Inside a double-acting gripper, this bar joins two pistons in a 16 mm bore, turns a pinion and drives a finger. Datum: its axis and mid-length; +Y toward the pinion, Z up.

- Travel: ±16 mm about the pinion.
- Pinion: module 0.8, 16 teeth, 20°, centre at Y 13, teeth from Z -4 to 4. Up to 141 N.
- Finger peg: 3.95 mm along X, 4 mm across, at X 0, Y 2.2, with its end at Z 4.6. It comes from above with up to 281 N and must put no side load on the bar.
- The bore's wall is open for 20 mm each side of the pinion. The pistons' guide rings start 2.5 mm beyond the bar's ends and must stay off this opening.
- Each piston has a 4.95 mm spigot, 2.4 long, an M3 screw reaching 8 mm in, and a 5 x 1 O-ring.
- Magnets of 2.5 x 5 mm at both ends work switches outside the bore, about 30° below -Y.
- The shop cannot nitride. 6,000 a year.

The magnets' field must get out to the switches, so the bar is austenitic: stainless 303, which also turns well. Hard electroless nickel gives the teeth and notch a wearing surface without nitriding.

It is turned to 15.5 mm, 0.25 mm clear of the bore all round. The guide rings need a half-length of at least 20 + 16 - 2.5 = 33.5 mm, so it is 68 mm long.

The teeth are cut into a flat at Y 7.4, with their pitch line at Y 6.6. The peg's notch is 4 mm wide and runs right across, so the peg can push only along X. Its floor at Z 4.2 lies just above the pinion's teeth, and its mouth is widened to lead the peg in.

Each end has an M3 thread, a 5 mm spigot hole and an O-ring recess. The magnet holes lie 5.7 mm off the axis, toward the switches.

The model, in CadQuery:

```python
"""Rack. Lies along x, teeth toward +y, notch up."""

from math import cos, pi, radians, sin, tan
import cadquery as cq

PITCH = {2: 0.4, 2.5: 0.45, 3: 0.5, 4: 0.7, 5: 0.8}  # ISO metric coarse
DRILL_POINT = 140
LEAD = 0.3  # chamfer round the bar's ends

BORE_Y = 13
PEG_W = 4
PEG_LEAD = 0.5
MODULE, TEETH, PRESSURE_ANGLE, BACKLASH = 0.8, 16, 20, 0.06
PITCH_R, TOOTH_PITCH = MODULE * TEETH / 2, pi * MODULE
RACK_D, RACK_L, RACK_GAPS = 15.5, 68, 25
RACK_PITCH_Y = BORE_Y - PITCH_R
RACK_TIP_Y = RACK_PITCH_Y + MODULE
NOTCH_Z = 4.2  # the floor of the peg's notch lies above the pinion's teeth
RACK_TAP = (3, 9)
GASKET_SEAT_D, GASKET_SEAT = 7.6, 0.8  # the gasket's recess is in the rack, not in the piston's face
MAGNET_D, MAGNET_L, MAGNET_PLAY, MAGNET_R, MAGNET_ANGLE = 2.5, 5, 0.1, 5.7, 30  # toward the switch groove
MAGNET_AT = (-MAGNET_R * cos(radians(MAGNET_ANGLE)), -MAGNET_R * sin(radians(MAGNET_ANGLE)))
SPIGOT_D = 5
SPIGOT_ROOM = 2.8


def point_length(d):
    return d / 2 / tan(radians(DRILL_POINT / 2))


def bored(d, depth):
    return cq.Workplane("YZ").circle(d / 2).extrude(-depth)


def drilled(d, depth):
    return (
        cq.Workplane("XY")
        .polyline([(0, 0), (0, d / 2), (-depth, d / 2), (-depth - point_length(d), 0)])
        .close()
        .revolve(360, (0, 0), (1, 0))
    )


def tapped(d, depth):
    """A blind tapped hole, with the core hole under it."""
    pitch = PITCH[d]
    return drilled(d - pitch, depth + 1.5 * pitch + 0.1).union(bored(d, depth))


slope = tan(radians(PRESSURE_ANGLE))
half_gap = lambda y: (TOOTH_PITCH / 2 + BACKLASH) / 2 + (y - RACK_PITCH_Y) * slope
root, top = RACK_PITCH_Y - 1.25 * MODULE, RACK_D / 2

rack = (
    cq.Workplane("YZ")
    .circle(RACK_D / 2)
    .extrude(RACK_L / 2, both=True)
    .edges("%CIRCLE")
    .chamfer(LEAD)
    .cut(
        cq.Workplane("XY")
        .box(RACK_L, RACK_D, RACK_D, centered=(True, False, True))
        .translate((0, RACK_TIP_Y, 0))
    )
)

gap = (
    cq.Workplane("XY")
    .polyline([(-half_gap(root), root), (half_gap(root), root), (half_gap(top), top), (-half_gap(top), top)])
    .close()
    .extrude(RACK_D, both=True)
    .val()
)
gaps = cq.Workplane("XY").rarray(TOOTH_PITCH, 1, RACK_GAPS, 1).eachpoint(lambda loc: gap.moved(loc), True)
rack = rack.cut(gaps)

wall = [(PEG_W / 2, NOTCH_Z), (PEG_W / 2, top - PEG_LEAD), (PEG_W / 2 + 2 * PEG_LEAD, top + PEG_LEAD)]
notch = (
    cq.Workplane("XZ")
    .polyline(wall + [(-x, z) for x, z in wall[::-1]])
    .close()
    .extrude(RACK_D, both=True)
)
rack = rack.cut(notch)

spigot_hole = (
    tapped(*RACK_TAP)
    .union(bored(SPIGOT_D, SPIGOT_ROOM))
    .union(bored(GASKET_SEAT_D, GASKET_SEAT))
    .translate((RACK_L / 2, 0, 0))
)
magnet_hole = drilled(MAGNET_D + MAGNET_PLAY, MAGNET_L + MAGNET_PLAY).translate((RACK_L / 2, *MAGNET_AT))
for hole in (spigot_hole, magnet_hole):
    rack = rack.cut(hole).cut(hole.mirror("YZ"))

result = rack
```
